Design the part that carries the foot of an upright lifting screw in a warehouse robot. The robot has four such screws, so 1200 are needed a year.

Heights are from a faced spot, 71 mm across, on the steel base plate.

- A radial ball bearing, 20 × 42 × 12 mm, centres the screw. It lies from −2 to +10 mm; its lower 2 mm enter a 42 mm seat in the plate and set the position.
- A thrust ball bearing, 20 × 35 × 10 mm, lies from +20 to +30 mm and takes the load. The screw centres it, so the part must not.
- A gear turns with the screw. Its teeth reach a radius of 42 mm and start at +36 mm; its boss, 34 mm across, rests on the thrust bearing.
- Thrust: 4.5 kN downward at most.
- Screw, bearings, gear and this part must lift out upward as one unit.
- Greased, indoors.

Two bearings on one axis with a load path to the plate call for a plain turned ring. Free-cutting steel suits 1200 a year and is strong enough.

The ring is 70 mm across and 27 mm high, 9 mm below the gear's teeth. The radial bearing presses into a 42 mm bore from below, up to a shoulder at 10 mm, and the 2 mm that stick out locate the whole unit in the plate. The thrust bearing lies in a 36 mm pocket, with 0.5 mm of room all round, so the two bearings don't fight over the centre.

Between them is an 8 mm web with a 23 mm hole for the screw. At 4.5 kN it shears at 4500/(π × 37 × 8) = 5 MPa.

Four M6 threads, 14 mm deep on a 56 mm circle, open downward. The screws come up through the plate, out of the gear's way, and the unit lifts straight out.

The model, in build123d:

```python
"""Bearing housing. The radial bearing goes in from below and centres the screw; the thrust bearing lies on top, with room round it."""

import math
from build123d import *

BASE_Z, BASE_T = 28, 10
SPOT_DEPTH = 1
HOUSING_D = 70
HOUSING_H = 27
HOUSING_PCD = 56
RADIAL_Z = 35
THRUST_Z = 57
RADIAL = (20, 42, 12)
THRUST = (20, 35, 10)
DECK = BASE_Z + BASE_T
SPOT_Z = DECK - SPOT_DEPTH
FLIP = Rot(180, 0, 0)


def polar(r, angle, about=(0, 0)):
    return about[0] + r * math.cos(math.radians(angle)), about[1] + r * math.sin(math.radians(angle))


def circle_of(pcd, count, start=0):
    return [Pos(*polar(pcd / 2, start + 360 * k / count)) for k in range(count)]


def each(places, pattern, z=0):
    """The pattern at every one of the places, z above it."""
    return [place * Pos(0, 0, z) * spot for place in places for spot in pattern]


def turned(*points):
    """A half section (radius, height), ready to revolve about z."""
    with BuildSketch(Plane.XZ) as section:
        Polygon(*points, align=None)
    return section.sketch


HOUSING_PATTERN = circle_of(HOUSING_PCD, 4)

r, radial, thrust = HOUSING_D / 2, RADIAL[1] / 2, THRUST[1] / 2 + 0.5
shoulder, floor = RADIAL_Z + RADIAL[2] - SPOT_Z, THRUST_Z - SPOT_Z
with BuildPart() as housing:
    lower = [(11.5, shoulder + 2), (radial - 2.5, shoulder + 2), (radial - 2.5, shoulder), (radial, shoulder), (radial, 0.6)]
    outside = [(radial + 0.6, 0), (r, 0), (r, HOUSING_H - 1), (r - 1, HOUSING_H)]
    upper = [(thrust + 0.6, HOUSING_H), (thrust, HOUSING_H - 0.6), (thrust, floor), (11.5, floor)]
    revolve(turned(*lower, *outside, *upper))
    with Locations(each([FLIP], HOUSING_PATTERN)):  # screwed from below, so that it comes out with its screw and gear
        Hole(6 / 2, 14)

result = housing.part
```
